- Soft foot for a landing drone: it touches the ground first, spares the frame and keeps metal off the soil.
- Sits on the free end of an 18 mm tube. From the neighbouring leg fitting's face to the tube's end there are 149 mm.
- The fitting reaches 12 mm below the tube's axis and should stay clear of flat ground.
- Standing load: a quarter of the laden weight, 63 N. In a bad landing one sleeve takes all 253 N.
- It must stay put without tools or extra pieces, and come off when worn.
- Mud, stubble, sun and fertiliser.
- 800 a year.

Nothing but the sleeve itself may hold it, so I let it grip. The bore is 16 mm and stretches over the 18 mm tube. It is pushed on by hand and pulled off when worn.

An outside diameter of 40 mm puts the tube's axis 20 mm above the ground. The foam under the tube is about 11 mm thick and can crush by 8 mm before the leg fitting touches flat ground. The sleeve is 148 mm long, which fills the free end but for 1 mm.

Spread over that length and a contact some 20 mm wide, 63 N presses with only 0.02 MPa. A contact that wide means that the round foam flattens by 20 − √(20² − 10²) = 2.7 mm while standing, which leaves 5.3 mm under the leg fitting. How far it crushes in a bad landing has to be tried with the chosen grade.

It is cut to length from extruded foam tube. A moulded foot would need its own tool and do no more.

The part in OpenSCAD (millimetres):

```openscad
// Foam sleeve.

$fn = 96;

LEG_D = 18;
FOAM_D = 40;
FOAM_LONG = 148;
FOAM_STRETCH = 2;

eps = 0.01;

d = FOAM_D;
bore = LEG_D - FOAM_STRETCH;
length = FOAM_LONG;

difference() {
    cylinder(d = d, h = length);
    translate([0, 0, -eps])
        cylinder(d = bore, h = length + 2 * eps);
}
```
